Two of these doors close the top of a tool cart, one from each long side, and either is lifted with one hand under 30 N. Measure outward from the cart's middle and up from its top plane.

The hinge pin lies 199 mm out and 49 down. Its leaf points outward with its underside 52 down, and has six 4 mm rivets at 100 mm pitch, 210.5 out. The hinge's rail rises 3 mm behind the pin, to 22.5 down. The cart's sides are 221 out, and its end pieces are 600 mm apart. Bumpers carry the shut door 2.5 up, 14 out and 293.5 mm either side of centre. The other door mirrors this one, and rubber must part them.

Two friction stays add 10 N at the free edge when the door is shut and at most 20 N, near 40 degrees open. They stop it at 105 degrees, where someone may lean on that edge with 100 N. They bolt to two 2 mm steel angles, 22 x 22 and 162 long, which are spot-welded under the door's ends from 56 to 218 out, with the outer faces of their upright legs 287.5 mm either side of centre. Yearly need: 2,000.

Lifting effort asks for a light door, leaning for a stiff one. Folded 2 mm S235 gives about 3 kg and the stays' angles 0.2 kg, whose weight needs some 11 N at the free edge when shut and less as it swings up, so the total peaks near 25 N.

One section does every job. A skirt drops 54 mm outside the cart's side and hides the hinge. Its foot turns under to hold the leaf and ends 2 mm from the pin. The skirt stands 25 mm from the rail, which leaves room for a finger. At the middle a lip rises and flares back, so fingers can hook under it. Skirt and lip also stiffen the sheet lengthwise. The door is 597 mm long, for 1.5 mm of gap at each end.

The lip takes two push-in bumpers that meet the other door's. Their holes lie about one sheet thickness from the bends on both sides and would stretch in folding, so they are drilled afterwards. The outline is laser cut and broken 0.3 mm for hands. After folding, each angle gets five spot welds, with a flat electrode on the face that shows, and powder coat follows.

The model, in OpenSCAD:

```openscad
// Door. A skirt that is turned under for the hinge, the top, and a flared lip to lift it by.

$fn = 96;
eps = 0.01;

DEPTH = 442;
TOP_T = 2;
RIM = 54;  // the skirt reaches this far below the cart's top plane
EDGE_BREAK = 0.3;  // on both sides of the cut edges that hands meet, brushed on in the flat
DOOR_L = 597;
CORNER_R = 3;
LIP_H = 17.5;
FLARE = 10;
FLARE_ANGLE = 26;
BUMPER_SPAN = 582;
BUMPER_Z = 11;
BUMPER_H = 2.5;
BUMPER_HOLE = 4.8;
LEAF_T = 1.5;
PIN_D = 3;
LEAF_HOLES = [100, 0, 6, 1];  // row of rivets in a leaf
LEAF_HOLE_IN = 11.5;  // and its distance from the pin
SETBACK = 2;  // door and rail end this far from the pin, clear of the knuckles and of each other
FINGER_GAP = 25;  // between a rail and the shut door's skirt and top
KNUCKLE_D = PIN_D + 2 * LEAF_T;
RAIL_Y = DEPTH / 2 - FINGER_GAP;
HINGE_Y = RAIL_Y + KNUCKLE_D / 2;
RIVET_HOLE = 4.3;

function dir(angle) = [cos(angle), sin(angle)];
function slant(point, length, angle) = point + length * dir(angle);

SKIRT_Y = -(DEPTH + TOP_T) / 2;
SKIRT_Z = TOP_T / 2 - RIM;
LIP_Y = -BUMPER_H - TOP_T / 2;
DOOR_Z = BUMPER_H + TOP_T / 2;
DOOR_LINE = [  // middle of the sheet, in y and z
    [-HINGE_Y - SETBACK, SKIRT_Z], [SKIRT_Y, SKIRT_Z], [SKIRT_Y, DOOR_Z], [LIP_Y, DOOR_Z], [LIP_Y, LIP_H],
    slant([LIP_Y, LIP_H], FLARE, 180 - FLARE_ANGLE)
];

function heading(line, i) = let (d = line[i + 1] - line[i]) atan2(d.y, d.x);

// A row across the sheet is [point on the middle line, heading, angle around the corner of the blank].
function bend_rows(line, i, r, steps) =
    let (
        a = heading(line, i - 1),
        b = heading(line, i),
        side = sign(b - a),
        start = slant(line[i], -r * tan(abs(b - a) / 2), a),
        centre = slant(start, side * r, a + 90)
    )
    [for (k = [0:steps]) let (h = a + (b - a) * k / steps) [slant(centre, -side * r, h + 90), h, 0]];

// Point of a row: side of the door, radius of the blank's corner, height above the middle of the sheet
function row_point(row, side, r, height, length, corner_r) =
    let (p = row[0] + r * sin(row[2]) * dir(row[1]) + height * dir(row[1] + 90))
    [side * (length / 2 - corner_r + r * cos(row[2])), p.x, p.y];

// Sheet folded along a middle line, with rounded corners and broken edges.
module folded(line, t, length, corner_r, edge_break) {
    steps = $fn / 4;
    last = len(line) - 1;
    first_heading = heading(line, 0);
    last_heading = heading(line, last - 1);

    rows = concat(
        [for (k = [0:steps])
            [slant(line[0], corner_r, first_heading), first_heading, -90 + 90 * k / steps]],
        [for (i = [1:last - 1], row = bend_rows(line, i, 1.5 * t, steps)) row],
        [for (k = [0:steps])
            [slant(line[last], -corner_r, last_heading), last_heading, 90 * k / steps]]
    );

    skin = t / 2;
    edge = skin - edge_break;
    inner_r = corner_r - edge_break;
    ring = [
        [-1, corner_r, -edge], [-1, inner_r, -skin], [1, inner_r, -skin], [1, corner_r, -edge],
        [1, corner_r, edge], [1, inner_r, skin], [-1, inner_r, skin], [-1, corner_r, edge]
    ];
    n = len(ring);
    end = n * (len(rows) - 1);

    quads = concat(
        [[7, 4, 3, 0], [3, 2, 1, 0], [7, 6, 5, 4]],
        [for (i = [0:len(rows) - 2], j = [0:n - 1])
            let (k = (j + 1) % n)
            [n * i + j, n * i + k, n * (i + 1) + k, n * (i + 1) + j]],
        [for (quad = [[0, 3, 4, 7], [0, 1, 2, 3], [4, 5, 6, 7]]) [for (j = quad) end + j]]
    );

    polyhedron(
        points = [for (row = rows, p = ring) row_point(row, p[0], p[1], p[2], length, corner_r)],
        faces = [for (q = quads, half = [[q[0], q[1], q[2]], [q[0], q[2], q[3]]]) half],
        convexity = 6
    );
}

module door() {
    difference() {
        folded(DOOR_LINE, TOP_T, DOOR_L, CORNER_R, EDGE_BREAK);

        // bumpers
        for (x = [-BUMPER_SPAN / 2, BUMPER_SPAN / 2])
            translate([x, -BUMPER_H + eps, BUMPER_Z])
                rotate([90, 0, 0])
                    cylinder(d = BUMPER_HOLE, h = TOP_T + 2 * eps);

        // hinge rivets
        for (i = [0:LEAF_HOLES[2] - 1])
            translate([(i - (LEAF_HOLES[2] - 1) / 2) * LEAF_HOLES[0], -HINGE_Y - LEAF_HOLE_IN, -RIM - eps])
                cylinder(d = RIVET_HOLE, h = TOP_T + 2 * eps);
    }
}

door();
```
